This is the turning shoulder of a floor-standing robot arm, 400 a year; with z up the turning axis from the floor and x forwards, it sits on a reducer's case (face z 183, pilot 199 mm, sixteen M10 on 224 mm) and encloses in oil a 196 mm gear (z 267 to 283), a 95 mm bearing and a 75 mm seal (top z 305), with an 18.5 mm cable trunk rising through the centre. Two 130 mm square motors have 110 mm pilots and four M8 on 145 mm: one upright at x −135, z 310, the other crosswise at x 150, z 445, face y −30, driving a second reducer whose 164 mm carrier mounts at y −66 by twelve M12 on 136 mm. That joint passes 3,900 N m and 110 kg of arm, and at 183° either way the frame must meet a 36 mm stop post at radius 183 mm with 13.4 kN. The post swings 22° to either side about a radial axle at z 105 and stays where it is pushed; its top is at z 246 upright and at z 242 swung over. At −95° and 155° from upright the arm meets one of two buffers, 44 × 26 × 30 mm, each held to the frame by two M6, with 31 kN at a lever of 125 mm about the cross axis.

Two motors, two reducers and an oil chamber in one stiff piece call for a cored sand casting in ductile iron, machined from four sides.

A drum 270 mm across holds the first reducer and its gear. Bearing, seal and cable way are bored above them from the same side, so they share one axis. An upright rises from the drum's deck and is open on its +y side for the cross motor.

Between that motor's face and the carrier lie 36 mm of metal. The twelve carrier screws clamp 22 mm of it, and their heads sink into 20 mm holes 14 mm deep, so the motor's flange can lie flat over them. The carrier sits 4 mm deep in a pilot.

A lug 36 mm wide hangs behind the drum to z 218, which gives it 24 mm of overlap with the swung stop post. Where the upright's lower edge passes over the post while that stands straight, 3.4 mm lies between them. The edge's corners at x 120 and x 232 stand at z 235 and z 280 for this: 3 mm lower, they would leave only 0.4 mm, too little for a cast face. Behind each buffer its lug has a wall 22 mm thick and 44 mm wide, which takes the blow in place of the screws. 31 kN, 15 mm up that wall, bends its foot with 31,000 × 15 / (44 × 22² / 6) = 131 MPa, about half of the 250 MPa at which common ductile iron yields. Plugged ports in the deck and on one side serve the oil.

The part in build123d (millimetres):

```python
"""Frame."""

import math
from functools import cache
from typing import NamedTuple
from build123d import *

O, X, Y, Z = Vector(), Vector(1, 0, 0), Vector(0, 1, 0), Vector(0, 0, 1)
SHOULDER = Vector(150, 0, 445)
RANGES = ((-180, 180), (-95, 155), (-180, 75), (-175, 175), (-120, 120), (-400, 400))
DRAFT, STOCK = 1.2, 3  # of sand castings
LEAD_IN = 0.8
CLEAR = {3: 3.4, 4: 4.5, 5: 5.5, 6: 6.6, 8: 9, 10: 11, 12: 13.5}
PITCH = {3: 0.5, 4: 0.7, 5: 0.8, 6: 1, 8: 1.25, 10: 1.5, 12: 1.75}
FACE_CORD = 3
FACE_GROOVE = 4
NOTCH, NOTCH_DEPTH = 5, 3  # zero marks; they find the motor's turn, and the resolver finds the rest
ZERO_POST = Vector(-197, 0, 165)
PIPE_D = 60
DRUM_R, DRUM_FOOT, DECK = 135, 183, 298
FRAME_NEAR, FRAME_FAR, FRAME_FLOOR = 66, 70, -38  # depths of the upright and of the floor of its pocket
UPRIGHT = [(-52, 250, 24), (120, 235, 24), (232, 280, 24), (315, 570, 124), (93, 570, 110), (-52, 425, 24)]  # its lower edge passes 3.4 above the straight stop pin
UPRIGHT_POCKET = [(-37, 312, 8), (227, 312, 12), (296, 554, 108), (99, 554, 96), (-37, 418, 10)]
MOTOR1_FACE, MOTOR2_FACE, REDUCER2_FACE = 310, -30, -66
BEARING1_FOOT = 285
PILOT_DEPTH = 4  # of a carrier or shaft end in the link that it is bolted to
PIPE_SEAL_TOP, BOOT_D, BOOT_TOP = 305, 62, 324
STOP_LUG_FOOT, STOP_LUG_HALF = 218, 18  # meets the swung stop pin at 183 degrees
STOP_LUG = [(-202, 258, 0), (-199, STOP_LUG_FOOT, 4), (-168, STOP_LUG_FOOT, 4), (-162, 258, 0)]
GAUGE2 = Vector(0, 0, -129)
GAUGE_D = 6
CLAMP_SCREWS = 26
HARNESS_D = 18.5


class Gear(NamedTuple):
    module: float
    teeth: int
    shift: float = 0
    backlash: float = 0.12  # taken off each tooth

    @property
    def r(self):
        return self.module * self.teeth / 2

    @property
    def tip(self):
        return self.module * (self.teeth + 2 + 2 * self.shift)


PINION1, GEAR1 = Gear(2, 39), Gear(2, 96)


class Servo(NamedTuple):
    """A servomotor: z = 0 is the face of its flange, and the shaft points to -z."""
    name: str
    rating: str
    kg: float
    side: float
    length: float
    flange: float
    pilot: float
    circle: float
    screw: int
    shaft: float
    shaft_length: float
    key: float
    sockets: tuple  # for power with brake, and for the resolver: the plug, and the middle of its mouth


LARGE = Servo("Large motor", "400 V 3.5 kW 11 N m, to 5000 rpm, brake 24 V 22 N m", 16, 130, 295, 13, 110, 145, 8, 24, 43, 8,
              (("M23 6", Vector(-18, 81, 215)), ("M23 12", Vector(18, 81, 215))))


class Reducer(NamedTuple):
    """A two-stage cycloidal reducer: z = 0 is the face of its carrier. Bolt rings are size, circle and count."""
    name: str
    rating: str
    ratio: int
    kg: float
    flange_d: float
    pilot_d: float
    carrier_d: float
    bore: float
    length: float
    flange: tuple
    case_bolts: tuple
    carrier_bolts: tuple
    crank_r: float
    input_r: float


REDUCER1 = Reducer("Reducer 1", "hollow, 980 N m", 57, 17.5, 246, 199, 176, 60.4, 73, (8, 28), (10, 224, 16), (12, 136, 9), 63, 38)
REDUCER2 = Reducer("Reducer 2", "1600 N m", 150, 20, 238, 190, 164, 44, 88, (25, 49), (10, 216, 16), (12, 136, 12), 47, 14)
REDUCER3 = Reducer("Reducer 3", "412 N m", 140, 6.3, 159, 124, 104, 32, 66, (12, 30), (6, 143, 16), (10, 74, 6), 30, 9)


class Ring(NamedTuple):
    """A bearing, bush, lip seal or shim."""
    name: str
    bore: float
    d: float
    width: float


BEARING1, SEAL1 = Ring("61815", 75, 95, 10), Ring("Pipe seal", PIPE_D, 75, 8)
FACE_RINGS = {REDUCER2: 80, REDUCER3: 93}  # middle diameters of the O-rings under the carriers


def on(point, up, across=None):
    """The plane through a point that looks along up."""
    return Plane(point, x_dir=across or (Y if abs(up.X) > 0.9 else X), z_dir=up)


def polar(r, angle):
    return r * math.cos(math.radians(angle)), r * math.sin(math.radians(angle))


def circle_of(d, count, start=0.0):
    return [polar(d / 2, start + 360 * k / count) for k in range(count)]


def oblong(u0, u1, v0, v1, r):
    return [(u0, v0, r), (u1, v0, r), (u1, v1, r), (u0, v1, r)]


def grid(us, vs):
    return [(u, v) for u in us for v in vs]


def both(size):
    return -size, size


def anticlockwise(points):
    return points if sum(p[0] * q[1] - p[1] * q[0] for p, q in zip(points, points[1:] + points[:1])) > 0 else points[::-1]


def flipped(points):
    """The same places, seen from the other side."""
    return [(u, -v, *rest) for u, v, *rest in points]


def corners(points):
    """Start, middle and end of the arc at each corner (u, v, radius) of a closed outline."""
    arcs = []
    for k, (u, v, r) in enumerate(points):
        corner = Vector(u, v)
        back, ahead = ((Vector(*points[n % len(points)][:2]) - corner).normalized() for n in (k - 1, k + 1))
        half = math.radians(back.get_angle(ahead)) / 2
        leg = r / math.tan(half)
        arcs.append((corner + back * leg, corner + (back + ahead).normalized() * (r / math.sin(half) - r) if r else corner, corner + ahead * leg))
    return arcs


def outline(points, plane=Plane.XY):
    """A sketch of straight lines and rounded corners."""
    arcs = corners(anticlockwise(points))
    with BuildSketch(plane, mode=Mode.PRIVATE) as sketch:
        with BuildLine():
            for (start, middle, end), following in zip(arcs, arcs[1:] + arcs[:1]):
                if (end - start).length > 1e-4:
                    ThreePointArc(start, middle, end)
                if (following[0] - end).length > 1e-4:
                    Line(end, following[0])
        make_face()
    return sketch.sketch.face()


def spin(profile, plane=Plane.XY, mode=Mode.ADD):
    """Revolves points (r, z, corner radius if any) about the normal of a plane."""
    section = outline([(*p, 0)[:3] for p in profile], Plane(plane.origin, x_dir=plane.x_dir, z_dir=-plane.y_dir))
    return revolve(section, Axis(plane.origin, plane.z_dir), mode=mode, clean=mode != Mode.PRIVATE)


def boss(d, height, plane, edge=2, mode=Mode.ADD):
    """A round boss with draft."""
    spin([(0, 0), (d / 2 + height * math.tan(math.radians(2 * DRAFT)), 0), (d / 2, height, edge), (0, height)], plane, mode)


def slab(points, plane, front, back=0, edge=0, mode=Mode.ADD):
    """An outline drawn to both sides of a parting plane, with draft and rounded edges."""
    with BuildPart(mode=Mode.PRIVATE) as part:
        for reach, side, seen in ((front, plane, points), (back, on(plane.origin, -plane.z_dir, plane.x_dir), flipped(points))):
            if reach:
                extrude(outline(seen, side), reach, taper=DRAFT)
                if edge:
                    fillet(part.faces().sort_by(Axis(O, side.z_dir))[-1].edges(), edge)
    add(part.part, mode=mode)


class Seat(NamedTuple):
    """A round recess or faced spot, from its floor up. A fit is finish-cut and has a lead-in; cored is the hole that is there before."""
    name: str
    floor: Plane
    d: float
    depth: float
    cored: float = 0
    fit: bool = False
    lead_in: bool = True

    def tools(self):
        r, lead = self.d / 2, [(self.d / 2, self.depth - LEAD_IN), (self.d / 2 + LEAD_IN, self.depth)]
        return [spin([(0, 0), (r, 0), *(lead if self.fit and self.lead_in else [(r, self.depth)]), (0, self.depth)], self.floor, Mode.PRIVATE)]


class Pocket(NamedTuple):
    """A milled pocket or flat, from its floor up; band is the width to clear where its middle is open."""
    name: str
    floor: Plane
    points: list
    depth: float
    band: float = 0

    def tools(self):
        return [extrude(outline(self.points, self.floor), self.depth, mode=Mode.PRIVATE)]


class Groove(NamedTuple):
    """A round groove for an O-ring in a face, from its floor up; d is its middle."""
    name: str
    floor: Plane
    d: float
    depth: float

    def tools(self):
        return [spin(oblong((self.d - FACE_GROOVE) / 2, (self.d + FACE_GROOVE) / 2, 0, self.depth, 0), self.floor, Mode.PRIVATE)]


class Holes(NamedTuple):
    """Holes into a face: drilled, twist drilled, flat-bottomed, reamed, reamed to the end, or bored."""
    name: str
    face: Plane
    points: list
    d: float
    depth: float
    kind: str = "drilled"

    @property
    def drill(self):
        return (round(self.d - (0.2 if self.d < 13 else 0.5), 1), self.depth + 2) if self.kind in ("reamed", "bored") else (self.d, self.depth)

    def tools(self):
        return drills(self, {"flat": 180, "bored": 180, "twist drilled": 118}.get(self.kind, 140))


class Taps(NamedTuple):
    """Tapped holes into a face; fine is the pitch of a fine thread."""
    name: str
    face: Plane
    points: list
    d: float
    depth: float
    fine: float = 0

    @property
    def pitch(self):
        return self.fine or PITCH[self.d]

    @property
    def drill(self):
        return round(self.d - self.pitch + 0.01, 1), self.depth + math.ceil(2 * self.pitch)

    @property
    def threads(self):
        return [{"male": False, "d": self.d, "pitch": self.pitch, "from": self.face.from_local_coords((u, v, 0)),
                 "to": self.face.from_local_coords((u, v, -self.depth))} for u, v in self.points]

    def tools(self):
        return drills(self, 140)


def drills(holes, point):
    d, depth = holes.drill
    steps = [(holes.d / 2, -holes.depth), (d / 2, -holes.depth)] if d < holes.d else []
    tool = spin([(0, 0), (holes.d / 2, 0), *steps, (d / 2, -depth), (0, -depth - d / 2 * math.tan(math.radians(90 - point / 2)))], mode=Mode.PRIVATE)
    return [holes.face.location * Pos(u, v) * tool for u, v in holes.points]


def machine(cuts):
    if cuts:
        add([tool for feature in cuts for tool in feature.tools()], mode=Mode.SUBTRACT)


def bolt_ring(bolts):
    return circle_of(bolts[1], bolts[2], 180 / bolts[2])


def carrier_ring(reducer):
    return circle_of(*reducer.carrier_bolts[1:])


def carrier_dowel(reducer):
    """Between two carrier screws, on the carrier's face."""
    return [polar(reducer.carrier_bolts[1] / 2, 180 / reducer.carrier_bolts[2])]


def motor_ring(motor):
    return circle_of(motor.circle, 4, 45)


def carrier_seat(reducer, face, grip, cored):
    """What a link needs to take a reducer's carrier on a wall as thick as grip."""
    return [Seat("Face round the carrier", face.offset(PILOT_DEPTH), reducer.carrier_d + 34, STOCK + 1, reducer.carrier_d),
            Seat("Carrier pilot", face, reducer.carrier_d, PILOT_DEPTH, cored, True),
            Holes("Carrier screws", face, carrier_ring(reducer), CLEAR[reducer.carrier_bolts[0]], grip + 1),
            Holes("Carrier dowel", face, carrier_dowel(reducer), 8, 10, "reamed")]


def carrier_groove(reducer, face):
    return Groove("Groove for the O-ring", face.offset(-0.8 * FACE_CORD), FACE_RINGS[reducer], 0.8 * FACE_CORD)


def case_seat(reducer, face, cored):
    """What a link needs to take a reducer's case; face lies under the case's flange."""
    return [Seat("Face for the reducer", face, reducer.flange_d + 22, STOCK + 5, cored),
            Seat("Case pilot", face.offset(reducer.flange[1] - reducer.length - 3), reducer.pilot_d, reducer.length - reducer.flange[1] + 3, cored, True),
            Taps("Case screws", face, bolt_ring(reducer.case_bolts), reducer.case_bolts[0], 2 * reducer.case_bolts[0])]


def oil_port(face, depth):
    return [Holes("Oil plug seat", face.offset(6), [(0, 0)], 18, 6, "flat"), Holes("Oil way", face, [(0, 0)], 9, depth), Taps("Oil port", face, [(0, 0)], 10, 10, 1)]


def clamp_taps(face):
    return Taps("Hose clamp screws", face, grid(both(CLAMP_SCREWS), [0]), 5, 8)


SADDLE_SPAN = 20  # from the middle of a saddle to each screw


def saddle_seat(face):
    return [Pocket("Saddle seat", face, oblong(*both(SADDLE_SPAN + 12), *both(14), 10), STOCK + 1), Taps("Saddle screws", face, grid(both(SADDLE_SPAN), [0]), 5, 10)]


def zero_notch(face, r, depth=NOTCH_DEPTH):
    """A notch in a rim of radius r, on the plane's x."""
    return Pocket("Zero mark", face.offset(-depth), oblong(r - NOTCH_DEPTH, r + 10, *both(NOTCH / 2), NOTCH / 2), depth)


def damper_place(axis, angle, along, aside, y):
    """Where a damper stands beside the lower arm, when that lies at an angle from +z toward +x; the plane's y points away from the arm."""
    c, s = polar(1, angle)
    return on(axis + Vector(along * s + aside * c, y, along * c - aside * s), -Y, Vector(s, 0, c) * math.copysign(1, -aside))


DAMPER_SIZE, DAMPER_SCREWS, DAMPER_BACK = (44, 26, 30), grid(both(12), [0]), 22


def damper_lug(face, height):
    """With a wall behind the damper, which takes the blow in place of the screws."""
    ends, side = both(DAMPER_SIZE[0] / 2 + 2), DAMPER_SIZE[1] / 2
    slab(oblong(*ends, -side - 2, side + DAMPER_BACK / 2, 6), face.offset(-height), height + STOCK)
    slab(oblong(ends[0] - 1, ends[1] + 1, side - STOCK - 1, side + DAMPER_BACK + 1, 6), face.offset(-height), height + DAMPER_SIZE[2] - 2, edge=3)


def damper_seat(face):
    return [Pocket("Damper seat", face, oblong(*both(35), -19, DAMPER_SIZE[1] / 2, 10), DAMPER_SIZE[2]), Taps("Damper screws", face, DAMPER_SCREWS, 6, 14)]


MOTOR1_AT = on((-PINION1.r - GEAR1.r, 0, MOTOR1_FACE), Z)
MOTOR2_AT = on(SHOULDER + Y * MOTOR2_FACE, Y, -Z)
REDUCER2_AT = on(SHOULDER + Y * REDUCER2_FACE, -Y)
CARRIER2_GRIP = 22
FRAME_DAMPERS = [damper_place(SHOULDER, RANGES[1][0], 125, -109, -107), damper_place(SHOULDER, RANGES[1][1], 125, 109, -107)]
FRAME_CLAMPS = [on((0, DRUM_R - 3, 226), Y, Z), on((16, 3 - DRUM_R, 256), -Y, Z).rotated((0, -35, 0))]
TRUNK_SADDLE = on((0, -HARNESS_D / 2, 375), Y)
SHOULDER_SADDLE = on((205, 10, 562), Z)


@cache
def frame_shape():
    with BuildPart() as part:
        spin([(0, DRUM_FOOT - 9), (DRUM_R - 8, DRUM_FOOT - STOCK), (DRUM_R, DRUM_FOOT + 8, 4), (DRUM_R, 276, 8), (DRUM_R - 20, DECK - 2, 8), (0, DECK + 4)])
        slab(UPRIGHT, Plane.XZ, FRAME_NEAR, edge=16)
        slab(UPRIGHT, Plane.XZ, 0, FRAME_FAR, 5)
        slab(oblong(-204, -60, 254, MOTOR1_FACE + 5, 8), Plane.XZ, 68, 68, 4)  # pinion box under motor 1
        slab(STOP_LUG, Plane.XZ, STOP_LUG_HALF, STOP_LUG_HALF)
        slab(oblong(0, 26, DRUM_FOOT + 2, 200, 3), Plane.XZ.offset(120), 18)  # pad at the foot of the drum
        boss(188, 12, REDUCER2_AT.offset(PILOT_DEPTH + STOCK - 12))
        slab(oblong(SHOULDER_SADDLE.origin.X - 28, SHOULDER_SADDLE.origin.X + 28, 528, SHOULDER_SADDLE.origin.Z + STOCK, 5), Plane.XZ, 6, 24)
        for face in FRAME_DAMPERS:
            damper_lug(face, 46)
        slab(oblong(*both(23), 20, 46, 6), FRAME_DAMPERS[0].offset(-46), 58)  # runs the upper lug into the deck
        for face in FRAME_CLAMPS:
            slab(oblong(*both(37), *both(14), 6), face.offset(-24), 25 + STOCK)
    return part.part


@cache
def frame_core():
    """Gear chamber, pinion chamber and the pocket for motor 2, with their prints."""
    with BuildPart() as part:
        extrude(outline(UPRIGHT_POCKET, Plane.XZ.offset(-FRAME_FLOOR)), FRAME_FLOOR - FRAME_FAR)
        slab(UPRIGHT_POCKET, Plane.XZ.offset(-FRAME_FAR), 0, 30)
        boss(180, MOTOR2_FACE + STOCK - FRAME_FLOOR, on(SHOULDER + Y * FRAME_FLOOR, Y), mode=Mode.SUBTRACT)
        slab(oblong(-45, 33, *both(13), 6), TRUNK_SADDLE.offset(-28), 28 + STOCK, mode=Mode.SUBTRACT)
        slab(oblong(-45, 40, 300, BOOT_TOP + 1, 4), Plane.XZ.offset(1 - FRAME_FLOOR), 0, 78, mode=Mode.SUBTRACT)  # collar for the trunk's boot
        extrude(outline(oblong(-24, 18, *both(24), 16), Plane.XY.offset(405)), 125)  # way out for the arm's harness
        spin([(0, 140), (94, 143), (96, DRUM_FOOT - 9), (96, 221), (103, 228, 4), (103, 288, 3), (44, 288), (44, 290), (28, 292), (28, BOOT_TOP + 8), (0, BOOT_TOP + 8)])
        spin([(0, -48), (50, -47, 3), (52, 8), (50, 38), (0, 40)], MOTOR1_AT)
    return part.part


FILLERS = [on((-10, y, DECK - 3), Z) for y in both(87)]  # to fill and vent gearbox 1; they also hold the frame on the mill
FILLER_CUTS = [oil_port(face, 12)[1:] for face in FILLERS]
SHOULDER_TAPS = saddle_seat(SHOULDER_SADDLE)[1]
FRAME_CUTS = [
    *(Pocket("Oil plug seat", on(face.origin + Z * 11 - side * 11, side), oblong(*both(22), *both(11), 10), 45) for face, side in zip(FILLERS, (-Y, Y))),
    *case_seat(REDUCER1, on(Z * DRUM_FOOT, -Z), 188), zero_notch(on(Z * STOP_LUG_FOOT, -Z, -X), -ZERO_POST.X),
    Seat("Gear bearing seat", on(Z * (BEARING1_FOOT + BEARING1.width + 1), -Z), BEARING1.d, 8, 52, True),  # the bearing floats, clear of the floor
    Seat("Pipe seal seat", on(Z * PIPE_SEAL_TOP, -Z), SEAL1.d, 9, 52, True), Seat("Boot seat", on(Z * (BOOT_TOP + 2), -Z), BOOT_D, BOOT_TOP + 2 - PIPE_SEAL_TOP, 52, True),
    Pocket("Face for motor 1", MOTOR1_AT, oblong(-80, 66, *both(80), 10), 6, 60), Seat("Pilot of motor 1", MOTOR1_AT.offset(-8), LARGE.pilot, 8, 100, True),
    Taps("Screws of motor 1", MOTOR1_AT, motor_ring(LARGE), LARGE.screw, 14),
    Pocket("Saddle seat on the roof", on(SHOULDER_SADDLE.origin + Z * 11 - Y * 18, Y), oblong(*both(40), *both(11), 10), 80),
    *carrier_seat(REDUCER2, REDUCER2_AT, CARRIER2_GRIP, 0), carrier_groove(REDUCER2, REDUCER2_AT), Seat("Way for the input gear", REDUCER2_AT.offset(-30), 50, 30),
    *(cut for face in FRAME_DAMPERS for cut in damper_seat(face)), Holes("Gauge hole", on(SHOULDER + GAUGE2 - Y * FRAME_NEAR, -Y), [(0, 0)], GAUGE_D, 12),
    Seat("Face for motor 2", MOTOR2_AT, 190, STOCK + 1), Seat("Pilot of motor 2", MOTOR2_AT.offset(-8), LARGE.pilot, 8, 0, True),
    Holes("Carrier screw heads", MOTOR2_AT, carrier_ring(REDUCER2), 20, MOTOR2_FACE - REDUCER2_FACE - CARRIER2_GRIP, "flat"),
    Taps("Screws of motor 2", MOTOR2_AT, motor_ring(LARGE), LARGE.screw, 14), *saddle_seat(TRUNK_SADDLE),
    *(cut for face in FRAME_CLAMPS for cut in (Pocket("Hose clamp seat", face, oblong(*both(42), *both(34), 10), STOCK + 2), clamp_taps(face))),
    *oil_port(FRAME_PORT := on((-160, 66, 274), Y), 30),
]
shape = frame_shape()
core = frame_core()
cuts = sum(FILLER_CUTS, [*FRAME_CUTS, SHOULDER_TAPS])

with BuildPart() as part:
    add(shape)
    add(core, mode=Mode.SUBTRACT)
    machine(cuts)

result = part.part
```
